The force dial of a hardness tester turns this shaft in 45° steps, and it drives a 60-tooth gear of module 0.5, its axis 20 away and its teeth 0.6 to 4.6 outside a bracket's outer face. From that face, positive toward the dial, the bracket has a 6 bore at -8 to 0 and a 5 bore at -32 to -26; between them sit an angle sensor at -26 to -21, its D bore 6 across with the flat at 2.5, and a detent disc of 6 bore at -19.1 to -8.1 with a set screw at -16.1; the dial's 6 bore spans 29.5 to 42.5 with a set screw at 34.5, a quarter turn round, clockwise as seen from the dial. With the dial at 1000 gf the gear's axis lies a further 53.13° clockwise, and a tooth points at it. Sensor and disc go on from the inner end; detent and gear take 0.2 N m, a plunger pushes the disc inward with up to 14 N, and 120 are needed yearly.

Disc and sensor are threaded on from the inner end, so the shaft may only grow thicker from there to its teeth. The inner journal, 4.95 across, lies within the sensor's flat at 2.5, so the D bore passes over it. From there on the shaft is 5.95.

A centre distance of 20 with 60 teeth of module 0.5 leaves 20 teeth for the shaft. They are cut in one piece with it, because a loose pinion of 6 bore would have only 1.4 of metal under its teeth. They are 5 wide and cover the mating gear. Their inner face also bears on the bracket and takes the plunger's 14 N. The shoulder at the inner journal lies 25.5 from that face: at 26, just as far as the bracket's inner wall, it might touch first. The 0.5 between them still leaves the sensor 4.5 of its 5.

One flat, 12.5 long, serves both the sensor and the disc's set screw. Another, 11 long and a quarter turn away, serves the dial.

Even a 5 mm core would see only 16 x 200 / (π x 5³) = 8 MPa, so free-cutting steel, turned, hobbed and blackened, is enough.

The part in CadQuery (millimetres):

```python
"""Dial shaft: z = 0 is the inner face of its teeth, drawn 0.1 clear of the bracket's outer face, and z points toward the dial."""

from math import acos, atan, cos, degrees, pi, radians, sin, tan
import cadquery as cq

HEAD_W = 154
HEAD_X = HEAD_W / 2
PLAY = 0.05  # running fits, taken off the shaft


def gear(module, teeth, backlash=0.06, turned=0):
    """The outline of 20 degree involute teeth, one tooth at the angle turned."""
    pitch, pressure = module * teeth / 2, radians(20)
    base, root, tip = pitch * cos(pressure), pitch - 1.25 * module, pitch + module
    middle = base + (tip - base) * 0.4

    def point(r, k, side):
        roll = acos(min(base / r, 1))
        half = (pi * module / 2 - backlash) / (2 * pitch) + tan(pressure) - pressure - tan(roll) + roll
        angle = radians(turned) + 2 * pi * k / teeth + side * half
        return r * cos(angle), r * sin(angle)

    sketch = cq.Workplane("XY").moveTo(*point(root, 0, -1))
    for k in range(teeth):
        sketch = (
            sketch.lineTo(*point(base, k, -1))
            .threePointArc(point(middle, k, -1), point(tip, k, -1))
            .threePointArc(point(tip, k, 0), point(tip, k, 1))
            .threePointArc(point(middle, k, 1), point(base, k, 1))
            .lineTo(*point(root, k, 1))
            .threePointArc(point(root, k + 0.5, 0), point(root, k + 1, -1))
        )
    return sketch.close()


DIAL_BORE_L = 13
FINE_MODULE = 0.5
FINE_BACKLASH = 0.04
DIAL_TEETH = 20
SPINDLE_D = 6
SELECTOR_BEARING = -degrees(atan(4 / 3))
BRACKET_X = 16
BRACKET_W = 32
INNER_WALL = 6
OUTER_WALL = 8
SHOULDER_GAP = 0.5  # keeps the shoulder off the bracket's inner wall, so that the teeth take the plunger's push
SPINDLE_FLAT, SENSOR_FLAT_ANGLE, DIAL_JOURNAL_D = 2.5, 90, 5  # the inner journal lies within the flat, so that the sensor's D bore slides on over it


def flat(z0, z1, angle=0):
    """A set screw's flat on a 6 mm spindle."""
    return (
        cq.Workplane("XY", origin=(SPINDLE_FLAT, -SPINDLE_D, z0))
        .box(SPINDLE_D - SPINDLE_FLAT, 2 * SPINDLE_D, z1 - z0, centered=False)
        .rotate((0, 0, 0), (0, 0, 1), angle)
    )


end = HEAD_X + DIAL_BORE_L - BRACKET_X - BRACKET_W
shoulder = INNER_WALL - BRACKET_W + SHOULDER_GAP
journal = (
    cq.Workplane("XY", origin=(0, 0, -BRACKET_W))
    .circle((DIAL_JOURNAL_D - PLAY) / 2)
    .extrude(shoulder + BRACKET_W)
)
spindle = (
    cq.Workplane("XY", origin=(0, 0, shoulder))
    .circle((SPINDLE_D - PLAY) / 2)
    .extrude(end - shoulder)
)
shaft = (
    spindle.union(journal)
    .union(gear(FINE_MODULE, DIAL_TEETH, FINE_BACKLASH, SELECTOR_BEARING).extrude(5))
    .cut(flat(end - 11, end))
    .cut(flat(shoulder, -OUTER_WALL - 5, SENSOR_FLAT_ANGLE))
)

result = shaft
```
